Inside a drone's battery two pouch cells lie one on the other, together 34 mm wide and 22.8 mm high, and a part is needed at each end to keep a knock from denting them. Measured from the centre of the stack's end, a soft pad 22 mm square lies on the cells' side; on the other side the part rests on two level ribs 21 mm long, which start 9 mm above and below centre at one end of the pack and 10.9 mm at the other. Connection tabs and flat leads pass 13 mm or more to each side, from 5 mm above and below centre outward. The case leaves 34.6 x 25.4 mm. In a hard landing the 136 g of cells push with about 20 N; the part must not conduct, and 100,000 are needed a year.

The part has to spread a push from two narrow ribs over soft cells. A flat, tough, insulating plate does that, so I cut it from 1.5 mm polycarbonate sheet with a steel-rule die. With no third dimension to form, a mould would gain nothing.

The outline is a cross. The upright, 23.6 mm wide and 24.8 mm high, covers the pad and reaches past both ribs at either end of the pack, so one shape serves both. The arms make it 33.6 mm wide but only 7 mm high. They lie beyond the pad and stand clear of the cells, so the push goes through the upright alone; the arms keep the plate from shifting far sideways in the case. The open corners between them let the tabs and leads through. The corners are rounded so that they don't cut foil or insulation.

At the wider rib spacing of 21.8 mm, 20 N at mid-span bends the plate with 109 N mm. Its section modulus is 23.6 x 1.5² / 6 = 8.9 mm³, so the stress is 12 MPa, well within polycarbonate's strength.

CAD program (FreeCAD, mm):

```python
"""Cell bulkhead. Spreads a knock over the ends of the cells."""

import math
import FreeCAD as App
import Part
from FreeCAD import Vector

BULKHEAD, BULKHEAD_T = [(11.8, 12.4, 1.5), (11.8, 3.5, 0.8), (16.8, 3.5, 1.5)], 1.5  # a quarter of it; tabs and leads pass at its corners


def outline(points):
    """A closed outline through corners (x, y, radius)."""
    corners = []
    for before, here, after in zip([points[-1], *points], points, [*points[1:], points[0]]):
        p, r = Vector(here[0], here[1], 0), here[2]
        a, b = ((Vector(q[0], q[1], 0) - p).normalize() for q in (before, after))
        half = a.getAngle(b) / 2
        corners.append((p + a * (r / math.tan(half)), p + (a + b).normalize() * (r / math.sin(half) - r), p + b * (r / math.tan(half))))
    edges = []
    for corner, following in zip(corners, [*corners[1:], corners[0]]):
        edges.append(Part.Arc(*corner).toShape())
        edges.append(Part.LineSegment(corner[-1], following[0]).toShape())
    return Part.Wire(edges)


def both(half):
    """A half outline and its image in x = 0."""
    return [*half, *[(-p[0], *p[1:]) for p in reversed(half)]]


def bulkhead_outline():
    return both([*[(x, -z, r) for x, z, r in BULKHEAD], *reversed(BULKHEAD)])


bulkhead = Part.Face(outline(bulkhead_outline())).extrude(Vector(0, 0, BULKHEAD_T))

result = bulkhead
Part.show(result)
```
